- A drop-in pin that holds dies and blocks in a bender's jaw, and serves as the lever's pivot.
- Passes through two 8 mm steel legs, 88 mm over their outer faces, with 15 mm holes in line. It must engage both fully.
- The jaw's bolt, once tightened, draws the upper leg down by 2 mm at the tip and by 1.3 mm at the first pin hole above the plate.
- A fixed plate lies 6 mm below the lower leg.
- A bolt head, 16 mm across, stands 22 mm from the nearest hole.
- It stays in by gravity and is lifted by a loop of 3 mm wire that must swing in its upper end.
- Load: about 7.5 kN sideways, spread over a 44 mm tall die roughly midway between the legs.
- Changed many times a day, without tools.
- Two per tool, 6,000 a year.

Bending governs, not shear. With 7.5 kN over the die and the legs at most 80 mm apart at their middles, the moment is about 110 N m. On a 14.6 mm pin that is 360 MPa, which would leave mild steel bent. So the pin is 42CrMo4, turned, cross-drilled, hardened and blackened.

The 0.4 mm of play in the holes lets it drop in without grinding. It is 91 mm long below the head, so its full diameter passes the lower leg before the 1.5 mm lead-in starts. With the jaw's bolt tight, the legs are 86.7 mm over their outer faces at the first hole above the plate. The pin then stands 4.3 mm below the lower leg, and 1.7 mm still remain above the plate.

The head is 17 mm across, which rests on the rim of the hole and clears the bolt head by 5.5 mm. It is 18 mm tall, with a 4 mm cross hole halfway up for the wire.

The part in CadQuery (millimetres):

```python
"""Long pin."""

import cadquery as cq

PIN_HOLE = 15
HEAD_H = 88
EDGE = 0.5
PIN_D, PIN_HEAD_D, PIN_HEAD_H, EYE_D, EYE_Z = PIN_HOLE - 0.4, 17, 18, 4, 9
LONG_PIN_L = HEAD_H + 3
PIN_LEAD = 1.5


def headed_pin(head_d, head_h, shank_d, length, lead):
    """The underside of the head is at z = 0."""
    head = cq.Workplane("XY").circle(head_d / 2).extrude(head_h)
    shank = cq.Workplane("XY").circle(shank_d / 2).extrude(-length)
    return (
        head.union(shank)
        .faces(">Z").edges().chamfer(EDGE)
        .faces("<Z").edges().chamfer(lead)
    )


length = LONG_PIN_L

pin = headed_pin(PIN_HEAD_D, PIN_HEAD_H, PIN_D, length, PIN_LEAD)
eye = (
    cq.Workplane("XZ")
    .center(0, EYE_Z)
    .circle(EYE_D / 2)
    .extrude(PIN_HEAD_D, both=True)
)

result = pin.cut(eye)
```
